Design a spraying drone's central body, which holds six arms, the power board and four legs. Datum: the centre, in the arms' plane; nose to -y.

- Arms: octagonal tubes, 35 mm across flats, one every 60° from +x, from radius 88 outward. Each leaves at radius 168 through a round seal for a 42 mm hole. A clamp above takes M4 screws at radii 108 and 148, 25 either side.
- Power board: underside at z = -30, six M3 pillars at radius 66, first at 30°.
- Leg feet: under a floor at z = -41, M3 at (±91.4, ±53), (±91.4, ±87), (±78.4, ±70).
- Canopy: gasket at z = 28.
- Camera panel: on the nose at y = -162; screws at x = ±17.5, 8 and 40 below the rim; 12 mm grommet 20 below.
- Cables through the floor: 15 mm grommets at (86, ±27); 12 mm at (-88, ±25) and (-18, -90).

Each rotor lifts 90 N at radius 702. Water may run in along the arms. 2,000 a year.

The worst load is one arm prising at its seat. About the bed's inner end, 90 N × 610 mm over 56 mm is about 980 N, so each outer clamp screw pulls with 490 N. That calls for long brass inserts, 6.4 x 12, in bosses 12.4 mm across at the foot. As drawn, their holes are 6.4 mm too, so the knurls have nothing to melt into and an arm could pull its inserts out. Before the mould is cut, each hole must come down to 5.8 mm for its 12 mm of depth, and the core below it must be no wider.

I mould a tub in PA6-GF30 with 3 mm walls. A solid seat would sink and warp, so each tube lies on a bed of 2.6 mm ribs cut to its octagon. Low ribs tie each bed to the next, and four of them run through leg bosses on the way. Outside walls have 1° of draft and the ribs 0.6°. Inside corners are rounded: 3 mm in the tub, 1.5 mm where ribs meet and 1 mm at their roots.

The six 42 mm ports are bored after moulding. Two 5 mm drains in the floor let water out before it reaches the power board.

CAD program (build123d, mm):

```python
"""Body."""

import math
from build123d import *

ARM_Z = 460
ARM_ANGLES = (0, 60, 120, 180, 240, 300)
PORT_R, PORT_HALF, PORT_D = 168, 33, 42
VALLEY = (136, 50)
RIM_Z, KNEE_Z, FLOOR_Z = 28, -26, -41
BODY_WALL, BODY_DRAFT, CORE_DRAFT = 3, 1, 0.6
RIB_T, BRIDGE_W, BOSS_D, SMALL_BOSS_D = 2.6, 5.6, 12.4, 8.6
TUB_FILLET, WALL_FILLET, ROOT_FILLET = 3, 1.5, 1  # inside corners of the mouldings
SADDLES_X = (108, 148)
SADDLE_HALF = 25
BED_RIBS_X = (92, 100)
BED_HALF = 6
CLAMP_INSERT_D = 6.4
CLAMP_INSERT_L = 12
CLAMP_SCREWS = [(x, side * SADDLE_HALF) for x in SADDLES_X for side in (-1, 1)]
BOARD_Z = -30
PILLAR_R = 66
GROMMET_D, GROMMETS = 12, [(-88, 25), (-88, -25), (-18, -90)]
MAIN_GROMMET_D, MAIN_GROMMETS = 15, [(86, 27), (86, -27)]
BODY_DRAIN_D, BODY_DRAINS = 5, [(-20, 78), (20, -78)]
PANEL_SCREWS = [(x, y) for x in (-17.5, 17.5) for y in (-8, -40)]  # from the rim
NOSE_GROMMET_Y = -20
STUB_AF = 35
STUB_START = 88
SKID_X = 252
CUSHION_D = 38
LEG_Y = 70
LEG_LEAN = 20
FOOT_SCREWS = [(-15, -17), (-15, 17), (-28, 0)]
SKID_Z = CUSHION_D / 2
Y = Vector(0, 1, 0)
Z = Vector(0, 0, 1)
CUT = Mode.SUBTRACT


def slope(angle):
    return math.tan(math.radians(angle))


def polar(r, angle):
    return r * math.cos(math.radians(angle)), r * math.sin(math.radians(angle))


def ring_of(r, count, first=0):
    return [polar(r, first + 360 * k / count) for k in range(count)]


def spot(place, *point):
    """A point of a placed piece, in the frame that the piece is placed in."""
    return (place * Pos(*point)).position


def oblong(w, h, r=0, x=0, y=0):
    return [(x + i * w / 2, y + j * h / 2, r) for i, j in ((-1, -1), (1, -1), (1, 1), (-1, 1))]


def octagon(across_flats, r=0):
    return [(*p, r) for p in ring_of(across_flats / 2 / math.cos(math.pi / 8), 8, 22.5)]


def strip(a, b, width):
    """The outline of a rib from a to b."""
    n = (Vector(b) - Vector(a)).normalized().cross(Z) * width / 2
    return [(p.X, p.Y) for p in (Vector(a) + n, Vector(b) + n, Vector(b) - n, Vector(a) - n)]


def inset(points, by, r=0):
    """An anticlockwise outline with each side moved inward; by is one size, or one for each side."""
    count, out = len(points), []
    by = by if isinstance(by, list) else [by] * count
    normals = [Z.cross(Vector(points[(k + 1) % count][:2]) - Vector(points[k][:2])).normalized() for k in range(count)]
    for k, p in enumerate(points):
        m, n = normals[k - 1], normals[k]
        turn = m.cross(n).Z
        out.append((p[0] + (by[k - 1] * n.Y - by[k] * m.Y) / turn, p[1] + (by[k] * m.X - by[k - 1] * n.X) / turn, r))
    return out


def level(z):
    return Plane.XY.offset(z)


def outline(plane, points):
    """A closed sketch through points (u, v) or (u, v, corner radius)."""
    if sum(a[0] * b[1] - a[1] * b[0] for a, b in zip(points, [*points[1:], points[0]])) < 0:
        points = points[::-1]
    corners, edges = [], []
    for k, p in enumerate(points):
        at, r = Vector(p[:2]), p[2] if len(p) > 2 else 0
        back, ahead = ((Vector(points[(k + step) % len(points)][:2]) - at).normalized() for step in (-1, 1))
        half = math.radians(back.get_angle(ahead)) / 2
        reach = r / math.tan(half)
        corners.append((at + back * reach, at + (back + ahead).normalized() * (r / math.sin(half) - r) if r else None, at + ahead * reach))
    for k, (start, middle, end) in enumerate(corners):
        if (start - corners[k - 1][2]).length > 1e-6:
            edges.append(Edge.make_line(corners[k - 1][2], start))
        if middle is not None:
            edges.append(Edge.make_three_point_arc(start, middle, end))
    return Face(Wire(edges)).transform_shape(plane.reverse_transform)


def prism(plane, points, height, draft=0, mode=Mode.ADD, both=False):
    """Extrudes an outline; it narrows by the draft as it leaves the plane."""
    if height < 0:
        plane, points = Plane(plane.origin, plane.x_dir, -plane.z_dir), [(p[0], -p[1], *p[2:]) for p in points]
    extrude(outline(plane, points), abs(height), taper=draft, mode=mode)
    if both:
        prism(plane, points, -abs(height), draft, mode)


def pegs(places, way, d, length, draft=0, mode=Mode.ADD):
    """Round bosses of diameter d at their foot."""
    tip = d / 2 - length * slope(draft)
    planes = [Plane(Vector(at), z_dir=way) for at in places]
    add([Solid.make_cone(d / 2, tip, length, p) if draft else Solid.make_cylinder(d / 2, length, p) for p in planes], mode=mode)


def holes(places, way, d, depth, draft=0):
    pegs(places, way, d, depth, draft, CUT)


def hole(at, way, d, depth, draft=0):
    holes([at], way, d, depth, draft)


def at_height(points, z):
    return [(x, y, z) for x, y in points]


def slab(plane, points, height, draft=0):
    """A prism on its own, to be patterned."""
    with BuildPart(mode=Mode.PRIVATE) as tool:
        prism(plane, points, height, draft)
    return tool.part


def ruled(sections):
    """A ruled loft whose flat sides are planes."""
    with BuildPart(mode=Mode.PRIVATE) as form:
        loft(sections, ruled=True)
    flats = form.faces().filter_by(GeomType.BSPLINE).filter_by(lambda side: bool(side.is_planar))
    planes = [Face(Wire.make_polygon([edge @ 0 for edge in side.outer_wire().order_edges()])) for side in flats]
    return Solid(Shell([*planes, *(side for side in form.faces() if side not in flats)]))


def around(shape, angles, mode=Mode.ADD):
    add([shape.rotate(Axis.Z, angle) for angle in angles], mode=mode)


def inside_corners(part):
    """The edges at which two faces meet in a notch."""
    sides, found = {}, ShapeList()
    for face in part.faces():
        for edge in face.edges():
            sides.setdefault(edge, []).append((face.normal_at(edge @ 0.5), edge))
    for (first, edge), (second, _) in (pair for pair in sides.values() if len(pair) == 2):
        if first.cross(second).dot(edge % 0.5) < -0.15:
            found.append(edge)
    return found


NOSE_Y = -spot(Rot(0, 0, 60), PORT_R, PORT_HALF, 0).Y
NOSE = Location((0, NOSE_Y, RIM_Z), (90 + BODY_DRAFT, 0, 0))
LEG_TOP_X = SKID_X - (ARM_Z + FLOOR_Z - SKID_Z) * slope(LEG_LEAN)
LEG_SIDES = [(0, -LEG_Y), (0, LEG_Y), (180, -LEG_Y), (180, LEG_Y)]
FEET = [Rot(0, 0, side) * Pos(LEG_TOP_X, y, FLOOR_Z) for side, y in LEG_SIDES]
FOOT_BOSSES = [spot(foot, x, y, -FLOOR_Z) for foot in FEET for x, y in FOOT_SCREWS]
PILLARS = ring_of(PILLAR_R, 6, 30)
STUB_FLAT = STUB_AF / 2 * slope(22.5)


def body_plan():
    """Six arm ports with valleys between them; nose and tail are filled flat. Gives the corners, and each side's undercut at the floor."""
    corners, undercuts = [], []
    for angle in ARM_ANGLES:
        sides = [((VALLEY[0], -VALLEY[1]), 6), ((PORT_R, -PORT_HALF), 16), ((PORT_R, PORT_HALF), 6), (VALLEY, 2)]
        if angle in (60, 240):
            sides = [*sides[:2], (sides[2][0], 16)]
        if angle in (120, 300):
            sides = sides[1:]
        for corner, undercut in sides:
            p = spot(Rot(0, 0, angle), *corner, 0)
            corners.append((p.X, p.Y))
            undercuts.append(undercut)
    return corners, undercuts


def tub(wall, mode, radius=0):
    corners, undercuts = body_plan()
    knee, r = wall + (RIM_Z - KNEE_Z) * slope(BODY_DRAFT), 5 - wall / 2
    foot = [u + wall * (0.4 if u > 10 else 0.9 if u > 4 else 1.2) for u in undercuts]
    with BuildPart(mode=Mode.PRIVATE) as form:
        add(ruled([outline(level(FLOOR_Z + wall), inset(corners, foot, r)), outline(level(KNEE_Z + 0.4 * wall), inset(corners, knee, r)),
                   outline(level(RIM_Z), inset(corners, wall, r))]))
        if radius:
            at_floor, _, at_knee, *_ = form.edges().group_by(Axis.Z)
            fillet(at_floor + at_knee, radius)
    add(form.part, mode=mode)


def ribbing(ribs, bosses, top):
    """Joined ribs (from, to, width) and bosses (at, diameter) on the body's floor, with draft, and rounded where they meet."""
    floor = level(FLOOR_Z + 1)
    with BuildPart(mode=Mode.PRIVATE) as web:
        with BuildSketch(floor):
            for rib in ribs:
                add(outline(Plane.XY, [(*p, 1) for p in strip(*rib)]))
            for at, d in bosses:
                with Locations(at):
                    Circle(d / 2)
        extrude(amount=top - floor.origin.Z)
        fillet(inside_corners(web.part), WALL_FILLET)
        draft(web.faces().filter_by(Axis.Z, reverse=True), floor, CORE_DRAFT)
    return web.part


def arm_seat():
    """A ribbed bed for a stub from its end to the port, and four bosses for its clamp."""
    top = -STUB_FLAT - 1
    ribs = [((x, -SADDLE_HALF), (x, SADDLE_HALF)) for x in SADDLES_X] + [((x, -18), (x, 18)) for x in BED_RIBS_X]
    ribs += [((BED_RIBS_X[0], y), (PORT_R - 8, y)) for y in (-BED_HALF, BED_HALF)]
    ribs += [((SADDLES_X[0], y), (PORT_R, y)) for y in (-SADDLE_HALF, SADDLE_HALF)]
    with BuildPart(mode=Mode.PRIVATE) as seat:
        add(ribbing([(*rib, RIB_T) for rib in ribs], [(at, BOSS_D) for at in CLAMP_SCREWS], top))
        pegs(at_height(CLAMP_SCREWS, top), Z, BOSS_D - 2 * (top - FLOOR_Z - 1) * slope(CORE_DRAFT), -top, 0.7)
        prism(Plane.YZ.offset(STUB_START), octagon(STUB_AF), PORT_R, mode=CUT)
    return seat.part


def seat_tie(angle):
    """A low rib from one arm seat to the next, by way of the leg socket's two bosses that lie in its line."""
    start, end = spot(Rot(0, 0, angle), *CLAMP_SCREWS[1], 0), spot(Rot(0, 0, angle + 60), *CLAMP_SCREWS[0], 0)
    line = Edge.make_line(start, end)
    bosses = sorted((at for at in FOOT_BOSSES if line.distance_to(at) < SMALL_BOSS_D), key=lambda at: (at - start).length)
    way = [start, *bosses, end]
    return ribbing([(a, b, RIB_T if (b - a).length > BOSS_D else BRIDGE_W) for a, b in zip(way, way[1:])],
                   [(start, BOSS_D), *((at, SMALL_BOSS_D) for at in bosses), (end, BOSS_D)], BOARD_Z)


def body_room():
    """The tub's inside, less the arm seats, their ties and the bosses of the power board and the leg sockets. Every root is rounded."""
    seat, ties, floor = arm_seat(), [seat_tie(angle) for angle in ARM_ANGLES], FLOOR_Z + 1
    alone = [at + Z * floor for at in FOOT_BOSSES if abs(at.Y) > LEG_Y + SMALL_BOSS_D]
    with BuildPart(mode=Mode.PRIVATE) as ribs:
        add(ties)
        pegs(alone + at_height(PILLARS, floor), Z, SMALL_BOSS_D, BOARD_Z - floor, CORE_DRAFT)
        around(seat, ARM_ANGLES)
    with BuildPart(mode=Mode.PRIVATE) as room:
        tub(BODY_WALL, Mode.ADD, TUB_FILLET)
        add(ribs.part, mode=CUT)
        fillet(room.edges(Select.NEW), ROOT_FILLET)
    return room.part


bored = True

room = body_room()
with BuildPart() as body:
    tub(0, Mode.ADD)
    # Fins under each port, the nose and the tail
    fins = [(a, PORT_R, 8 * k) for a in ARM_ANGLES for k in range(-3, 4)] + [(a, -NOSE_Y, 10 * k) for a in (90, 270) for k in range(-4, 5)]
    fin = slab(level(KNEE_Z), oblong(15, 2.4, x=-10.5), FLOOR_Z + 0.5 - KNEE_Z, 1)
    add([Rot(0, 0, a) * Pos(r, y, 0) * fin for a, r, y in fins])
    fillet(body.edges(Select.NEW).filter_by(lambda root: root.length > 10), ROOT_FILLET)
    # Holes for the M4 inserts, cored on down
    for x, depth in zip(SADDLES_X, (37, 35)):
        bosses = [spot(Rot(0, 0, a), x, side * SADDLE_HALF, 0) for a in ARM_ANGLES for side in (-1, 1)]
        holes(bosses, -Z, CLAMP_INSERT_D, CLAMP_INSERT_L)
        holes(bosses, -Z, CLAMP_INSERT_D - 0.1, depth, 0.6)
    # Holes for the M3 inserts of the power board and the leg sockets
    holes(at_height(PILLARS, BOARD_Z), -Z, 4, 7.5)
    holes([at + Z * FLOOR_Z for at in FOOT_BOSSES], Z, 4, 8.5)
    holes(at_height(GROMMETS, FLOOR_Z), Z, GROMMET_D, BODY_WALL)
    holes(at_height(MAIN_GROMMETS, FLOOR_Z), Z, MAIN_GROMMET_D, BODY_WALL)
    # Two drains let out what runs in through the stubs, before it reaches the power board
    holes(at_height(BODY_DRAINS, FLOOR_Z), Z, BODY_DRAIN_D, BODY_WALL)
    # Arm ports, and the camera panel's holes
    for angle in ARM_ANGLES if bored else ():
        hole(polar(PORT_R - 5, angle), Vector(polar(1, angle)), PORT_D, 6)
    holes([spot(NOSE, x, y, 1) for x, y in PANEL_SCREWS], Y, 3.4, 5)
    hole(spot(NOSE, 0, NOSE_GROMMET_Y, 1), Y, GROMMET_D, 5)
    add(room, mode=CUT)

result = body.part
```
